- Covers the wheel axles' nuts on the rear of a hand-pushed trolley, and tows the current collector behind it.
- Datum: top edge and outer face of the trolley's side plate, which is 306 mm wide and 12 mm thick.
- Fixing: two M5 threads in the plate's top edge, 110 mm each side of the middle and 6 mm in from the face.
- Behind the plate run the wheels, 120 mm across, on the same axles. They roll on a beam's flange 125 mm below the top edge, whose rim lies 24 mm in from the face.
- Axle nuts: 88 mm each side of the middle, 75 mm below the top edge, 37 mm across with their washers. The axles end 29 mm out from the face.
- Tow strap: sprung, with two holes for M6, 75 mm each side of the middle and 103 mm down. It pulls up to 50 N either way and is fitted last, from outside.
- A fixed conductor rail passes 58 mm out from the face. It is hung once the cover is on.
- Indoors, within reach of hands. 20 needed yearly.

A folded tray in 2 mm DC01 does both jobs without a frame, and laser and press brake need no tool for 20 a year.

The face is 122 mm high, so it hides the nuts and takes in the strap's holes. It stands 46 mm out: 15 mm clear of the axle ends inside, and 12 mm short of the conductor rail. The top lip is 66 mm deep and lies on the side plate's edge, with two 5.5 mm holes for screws from above. Two 90 mm end lips close the sides and stiffen the face against the strap's pull. The tray is 322 mm wide, which leaves 6 mm beside the plate at each end. The end lips reach 32 mm past the plate, beside the wheels and 5 mm above the beam's flange. So the cover goes on before the conductor rail, and comes off again only with the rail taken down.

Nobody can hold a nut behind a fitted cover, so the two 8.7 mm holes take M6 clinch nuts. The corners between the bends are relieved, and the outline is broken by 0.3 mm for hands.

The part in build123d (millimetres):

```python
"""Rear cover."""

from build123d import *

FRONT = (0, -1, 0)
CUT = Mode.SUBTRACT
EDGE_BREAK = 0.3  # on the cut edges that a hand meets
CLEAR = {3: 3.4, 4: 4.5, 5: 5.5, 6: 6.6, 8: 9, 10: 11, 12: 13.5, 16: 17.5}
CLINCH = {4: (5.4, 7.9, 2), 6: (8.7, 11, 4)}  # self-clinching nut: hole, body, height
TOE_GAP = 12
BEAM_W = 180
TOW_X = 75
TOW_H = 1685
CHEEK_T = 12
CHEEK_TOP = 1788
CHEEK_Y = BEAM_W / 2 + TOE_GAP
COVER_W, COVER_D, COVER_T, COVER_Y, COVER_TOP, COVER_END, COVER_SCREW_X = 322, 122, 2, 160, 66, 90, 110


def rod(d, z0, z1, *spots, mode=Mode.ADD):
    """Round metal along z."""
    with Locations(*[(x, y, (z0 + z1) / 2) for x, y in spots or [(0, 0)]]):
        Cylinder(d / 2, abs(z1 - z0), mode=mode)


def bore(d, z0, z1, *spots):
    rod(d, z0, z1, *spots, mode=CUT)


def cross_rod(d, origin, way, length, mode=Mode.ADD):
    with Locations(Plane(origin, z_dir=way)):
        Cylinder(d / 2, length, align=(Align.CENTER, Align.CENTER, Align.MIN), mode=mode)


def slab(x0, x1, y0, y1, z0, z1, mode=Mode.ADD):
    with Locations(((x0 + x1) / 2, (y0 + y1) / 2, (z0 + z1) / 2)):
        Box(abs(x1 - x0), abs(y1 - y0), abs(z1 - z0), mode=mode)


def flange(start, end, height, t, r, on=Plane.XY, down=False):
    """Folds a flange square to the sheet that lies on a plane. The bend begins at the edge from start to end, with the sheet on its left.
    Returns the flange's own plane: x along the edge, y from the end of the bend."""
    a, b = Vector(*start), Vector(*end)
    along, length, leg = (b - a).normalized(), (b - a).length, height - r - t
    out, sign = Vector(along.Y, -along.X), -1 if down else 1
    axis = Axis(a + Vector(0, 0, -r if down else t + r), along * -sign)
    edge = Face(Wire.make_polygon([a, b, b + Vector(0, 0, t), a + Vector(0, 0, t)]))
    straight = Solid.extrude(edge, out * leg).rotate(axis, 90)
    add([on * Solid.revolve(edge, 90, axis), on * straight])
    origin = a + (out * r - Vector(0, 0, r) if down else (out + Vector(0, 0, 1)) * (r + t))
    return Plane(on.location * Plane(origin, x_dir=along * -1, z_dir=out * -sign).location * Pos(-length, 0, 0))


def trolley_cover(hole, h, *xs):
    """Its outer face lies on z = 0, 46 out from the side plate's, and z points toward the plate; its top lies on y = 0, 2 above the plate's edge.
    The holes' height h counts from the same level as CHEEK_TOP, which is the plate's top edge."""
    t = r = COVER_T
    x = COVER_W / 2 - r - t
    with BuildPart() as cover:
        slab(-x, x, -COVER_D, -r - 2 * t, 0, t)
        slab(t - x, x - t, -COVER_D, -r - t, 0, t)  # the corners between the bends are relieved
        flange((x - t, -r - t), (t - x, -r - t), COVER_TOP, t, r)
        flange((x, -COVER_D), (x, -r - 2 * t), COVER_END, t, r)
        flange((-x, -r - 2 * t), (-x, -COVER_D), COVER_END, t, r)
        bore(hole, 0, t, *[(at, h - CHEEK_TOP - t) for at in xs])
        for hand in (-1, 1):
            cross_rod(CLEAR[5], (hand * COVER_SCREW_X, 0, COVER_Y - CHEEK_Y - CHEEK_T / 2), FRONT, t, CUT)
    return cover.part


def rear_cover_blank():
    return trolley_cover(CLINCH[6][0], TOW_H, -TOW_X, TOW_X)


blank = rear_cover_blank()
t = COVER_T

with BuildPart() as sheet:
    add(blank)
    outline = []
    for z in (0, t):
        skin = [sheet.faces().filter_by(Plane.XY).filter_by_position(Axis.Z, z - 0.01, z + 0.01).sort_by(SortBy.AREA)[-1]]
        for face in skin:
            for edge in face.outer_wire().edges():
                beyond = next(other for other in sheet.faces() if other != face and edge in other.edges())
                if face.normal_at(edge @ 0.5).get_angle(beyond.normal_at(edge @ 0.5)) > 1:
                    outline.append(edge)
                elif beyond not in skin:
                    skin.append(beyond)
    chamfer(outline, EDGE_BREAK)

result = sheet.part
```
